Design the beam that ties the left and right corner blocks of a spraying quadcopter together, once at the front and once at the rear, 800 a year. Measured from its middle, tenons 22 mm wide and 51.2 high are bonded into it from 88 to 118 mm on both sides, with 0.2 mm of epoxy on each face, with M5 threads at 95 and 110 that face away from the aircraft's centre; M4 screws come from above at ±30 (avionics or battery socket) and from below at ±45 and ±74 (electronics tray and pump bracket), and the rear cover needs M3 screws from above at ±113, 9 mm toward the aircraft's centre from the beam's mid-plane. The arms bend it with 225 N m along its whole length at peak thrust, and it is rained on and hosed down.

Bending is constant along this beam, so a constant section wastes nothing. I use a 6061-T6 box extrusion of 26 by 60 mm, sawn to 236 mm, with 4.2 mm top and bottom walls and 1.8 mm sides. The thick walls resist the bending and take the M4 threads directly.

The worst section is at an M4 hole, where about 6,300 mm³ of modulus remain: 225 N m gives 36 MPa. The M5 clearance holes lie at mid height, where bending stress is close to nothing.

The M3 holes stand above the tenons. They are drilled and tapped right through the 4.2 mm wall while the beam is still empty, since the drill's point and the tap's lead need room beyond it. The cover's screws must end within 4.2 mm of the beam's top, where the epoxy round the tenon begins. In the rear beam, greased M3 screws 4 mm long plug these threads until the epoxy has cured. One drilling pattern serves front and rear; the front beam simply leaves the cover's two threads empty. That keeps one jig and one spare part. The piece is anodised against spray.

The model, in build123d:

```python
"""Cross beam."""

from build123d import *

CLEAR = {3: 3.4, 4: 4.5, 5: 5.5, 6: 6.6, 8: 8.4}  # clearance holes
BEAM_W, BEAM_H = 26, 60
BEAM_WEB = 1.8
BEAM_FLANGE = 4.2
CROSS_X, CROSS_END = 262, 118  # cross beams
CROSS_SCREWS = (95, 110)
TRAY_SCREW_Y, STAY_SCREW_Y, DECK_SCREW_Y = 45, 74, 30  # in the cross beams' flanges
TAIL_BEAM_SCREW = (253, 113)
DOWN = (Align.CENTER, Align.CENTER, Align.MAX)


def at(point, way=(0, 0, 1)):
    """A place whose z points along way."""
    return Plane(point, z_dir=way).location


def lifted(points, z, way=1):
    return [at((x, y, z), (0, 0, way)) for x, y in points]


def drill(places, d, depth):
    with Locations(*places):
        Cylinder(d / 2, depth, align=DOWN, mode=Mode.SUBTRACT)


def both(half):
    return (-half, half)


def beam_section():
    with BuildSketch() as section:
        RectangleRounded(BEAM_W, BEAM_H, 2)
        RectangleRounded(BEAM_W - 2 * BEAM_WEB, BEAM_H - 2 * BEAM_FLANGE, 0.4, mode=Mode.SUBTRACT)
    return section.sketch


CROSS_HOLES = [at((BEAM_W / 2, s * y, 0), (1, 0, 0)) for y in CROSS_SCREWS for s in (-1, 1)]
TRAY_SCREWS = [(CROSS_X, y) for y in (*both(TRAY_SCREW_Y), *both(STAY_SCREW_Y))]
CROSS_THREADS = lifted([(0, y) for y in both(DECK_SCREW_Y)], BEAM_H / 2) + lifted([(0, y) for _, y in TRAY_SCREWS], -BEAM_H / 2, -1)
CROSS_COVER_THREADS = lifted([(TAIL_BEAM_SCREW[0] - CROSS_X, y) for y in both(TAIL_BEAM_SCREW[1])], BEAM_H / 2)

with BuildPart() as beam:
    with BuildSketch(Plane.XZ):
        add(beam_section())
    extrude(amount=CROSS_END, both=True)
    drill(CROSS_HOLES, CLEAR[5], BEAM_FLANGE + 1)
    drill(CROSS_THREADS, 4, BEAM_FLANGE + 1)
    drill(CROSS_COVER_THREADS, 3, BEAM_FLANGE + 0.1)

result = beam.part
```
